- Two inductive switches lie side by side in a clamp on a gripper. This part presses both into the clamp's troughs and takes up their tolerance.
- Datum: the floor of a pocket in the aluminium body.
- Pocket: 4.0 mm along the switches and 5.8 mm across, corner radius 1.3 mm.
- Switches: 3 mm in diameter, 3.5 mm between axes, with their nearest lines 1.5 mm above the floor.
- Each needs a few newtons to stay put, but must not lift the clamp off its feet.
- The part must stay in its pocket when a user removes the switches.
- Some grease may reach it. 2,000 a year.

A soft block does this better than a metal spring in a pocket this small. I use NBR, which tolerates grease, at 65 Shore A, die-cut from self-adhesive strip. The adhesive keeps it in place with the switches out, and a steel-rule die is cheap.

The pad is 2 mm thick. With 1.5 mm between floor and switch, each switch presses 0.5 mm into it, a quarter of its thickness. I estimate about 7 N per switch, still to be tested.

Rubber changes shape but hardly its volume, so it needs somewhere to go. At 3.6 x 5.4 mm the pad leaves 0.2 mm all round in the pocket. Its corners have a 1.1 mm radius to follow the pocket's. The width of 5.4 mm covers both switch axes.

The part in CadQuery (millimetres):

```python
"""Switch pad."""

import cadquery as cq

PAD_L, PAD_W, PAD_T, PAD_R = 3.6, 5.4, 2, 1.1

result = (
    cq.Workplane("XY")
    .rect(PAD_W, PAD_L)
    .extrude(PAD_T)
    .edges("|Z")
    .fillet(PAD_R)
)
```
